Leads rise through the middle of a robot's greased turning joint, and this part keeps the grease away from them. It hangs in the turret and turns with it, ±165 degrees at 160 degrees/s.

Take as datum the turret's downward shoulder, and measure down. Above the shoulder is a bore of 60 H7, 8 mm long. A gear with its sleeve spins round the part at 960 rpm: its rim is 2 mm below the shoulder with an 85 mm recess, then its bore is 64 mm from 10 to 105 mm. A lip seal for a 60 mm shaft sits in the base from 120 to 128 mm, followed by a 64 mm hole down to 144 mm. A plastic sleeve, 53.8 mm outside, drops in from above, and its flange rests on the part's upper end, 10 mm above the shoulder. The part is fitted from below. 400 a year.

The seal wants a smooth 60 mm surface and the sleeve wants a 54 mm bore, which leaves a 3 mm wall. Steel C45 suits both, turned from thick-walled tube, which wastes less than solid bar. The collar still costs over half of the tube's metal.

The top 10 mm are 60.05 mm across and press into the turret's bore, so no screws are needed near the spinning gear. A collar of 66 mm stops the press at the shoulder. It is 1.5 mm thick and so stays above the gear's rim.

The lower end reaches 138 mm down, 10 mm past the seal, and stays inside the base's hole. Its last 6 mm taper to 56 mm, to open the seal's lip when the turret is lowered. A lip for a 60 mm shaft wants a lead-in that starts at 56 mm or less; an end of 58 mm would be 2 mm too wide and could catch and cut the lip. The chamfer at the bore's lower mouth is 55 mm across, which leaves a rim 0.5 mm wide. The 60 mm surface still runs 4 mm past the seal. Between gear and tube there are 2 mm all round. Both mouths of the bore are chamfered for the sleeve.

The part in OpenSCAD (millimetres):

```openscad
// J1 tube. Z points up from the robot's floor: the turret's shoulder is at z = 222, the part's lower end at 84 and its upper end at 232.

$fn = 180;

J1_TUBE_D = 60;
J1_TUBE_BORE = 54;
MOTOR_DECK = 232;

// (diameter, height) points
J1_TUBE = [
    [J1_TUBE_BORE + 1, 84],
    [J1_TUBE_D - 4, 84],
    [J1_TUBE_D, 90],
    [J1_TUBE_D, 220.5],
    [66, 220.5],
    [66, 222],
    [J1_TUBE_D + 0.05, 222],
    [J1_TUBE_D + 0.05, MOTOR_DECK - 1],
    [J1_TUBE_D - 1, MOTOR_DECK],
    [J1_TUBE_BORE + 2, MOTOR_DECK],
    [J1_TUBE_BORE, MOTOR_DECK - 1],
    [J1_TUBE_BORE, 85]
];

// A body of revolution about z, from (diameter, height) points.
module turned(profile) {
    rotate_extrude()
        polygon([for (p = profile) [p[0] / 2, p[1]]]);
}

turned(J1_TUBE);
```
